An inertial sensor board must sit level and square on a robot's top deck, with a small cable-link board beside it. Taking the sensor board's centre at deck level as datum (x rearward, y right, mm), the sensor board is 36 x 36 x 1.6, with M3 screws at (14.25, −14.25) and (−14.25, 14.25) and six wires leaving rearward across a 15 mm width; the link board, 26 x 14, is centred at (0, 36), with 2.9 mm tapping screws at (9, 39) and (−9, 33) and four pin tails 2.54 apart along x. M4 countersunk screws hold the part to the deck at (30.5, 29) and (−30.5, −29); it works indoors, and a single one is made each year.

The sensor board needs a flat seat with room beneath for solder joints. It rests on four corner pads 9 mm above the deck, over a pocket floor at 6 mm. The pocket is 38 mm square, which leaves 1 mm round the board, and its 12 mm rim stands above the board's face to guard it. An 18 mm notch lets the wires out to the rear.

Two pads take M3 inserts, so the board can be removed often without wearing the plastic.

The link board lies on a wing 10 mm high. A shallow recess and four small holes make room for its pin tails, and 2.5 mm pilots take the tapping screws. Both wings have this pattern, so the board can go on either side.

The 5 mm base has countersunk holes at all four corners, and one diagonal pair is used. PETG, printed base down, forms these steps without support.

CAD program (CadQuery, mm):

```python
"""Sensor holder."""

import cadquery as cq

LEFT, RIGHT = -1, 1
SIDES = (LEFT, RIGHT)
UP = (True, True, False)
CLEAR = {3: 3.4, 4: 4.5, 5: 5.5}
SUNK_HEAD = {3: (6.72, 2), 4: (8.96, 2.5)}  # ISO 10642: head, key
INSERT_L = {3: 6, 4: 6}  # length of the heat-set inserts, by thread
INSERT_ROOM = 3  # hole beyond an insert
HOLDER_BASE, HOLDER_WINGS, HOLDER_FRAME = (72, 71, 5), (41, 91, 10), (47, 50, 12)
HOLDER_POCKET, HOLDER_FLOOR, HOLDER_NOTCH = 38, 6, 18
HOLDER_SCREWS = [(a * 30.5, b * 29) for a in SIDES for b in SIDES]
IMU_PITCH = 28.5
IMU_Z = 9
IMU_BOSS = 8
IMU_SCREWS = [(s * IMU_PITCH / 2, -s * IMU_PITCH / 2) for s in SIDES]
LINK_Y = 36
LINK_PILOT = (2.5, 9)
LINK_PILOTS, LINK_RECESS = [(a * 9, b * 3) for a in SIDES for b in SIDES], (12, 5.5, 0.6)
PIN_PITCH = 2.54
PINS = 4
PIN_ROOM = (2, 2.6)
LINK_PINS = [((k - (PINS - 1) / 2) * PIN_PITCH, 0) for k in range(PINS)]


def level(z):
    """A horizontal workplane at a height."""
    return cq.Workplane("XY", origin=(0, 0, z))


def on_wings(points):
    """The points of a link board, on both wings."""
    return [(x, s * LINK_Y + y) for s in SIDES for x, y in points]


top, wing = HOLDER_FRAME[2], HOLDER_WINGS[2]
pocket_depth = top - HOLDER_FLOOR

holder = (
    cq.Workplane("XY")
    .box(*HOLDER_BASE, centered=UP)
    .union(cq.Workplane("XY").box(*HOLDER_WINGS, centered=UP))
    .union(cq.Workplane("XY").box(*HOLDER_FRAME, centered=UP))
    .cut(level(HOLDER_FLOOR).box(HOLDER_POCKET, HOLDER_POCKET, pocket_depth, centered=UP))
    .cut(level(HOLDER_FLOOR).box(HOLDER_FRAME[0], HOLDER_NOTCH, pocket_depth, centered=(False, True, False)))
)

bosses = (
    cq.Workplane("XY")
    .rarray(HOLDER_POCKET - IMU_BOSS, HOLDER_POCKET - IMU_BOSS, 2, 2)
    .rect(IMU_BOSS + 1, IMU_BOSS + 1)
    .extrude(IMU_Z)
)
holder = (
    holder.union(bosses)
    .copyWorkplane(level(IMU_Z))
    .pushPoints(IMU_SCREWS)
    .hole(3 + 1, INSERT_L[3] + INSERT_ROOM)
    .copyWorkplane(level(HOLDER_BASE[2]))
    .pushPoints(HOLDER_SCREWS)
    .cskHole(CLEAR[4], SUNK_HEAD[4][0], 90)
)

# either wing takes the link board
recesses = level(wing).pushPoints(on_wings([(0, 0)])).rect(*LINK_RECESS[:2]).extrude(-LINK_RECESS[2])
holder = (
    holder.cut(recesses)
    .copyWorkplane(level(wing))
    .pushPoints(on_wings(LINK_PINS))
    .hole(*PIN_ROOM)
    .copyWorkplane(level(wing))
    .pushPoints(on_wings(LINK_PILOTS))
    .hole(*LINK_PILOT)
)

result = holder
```
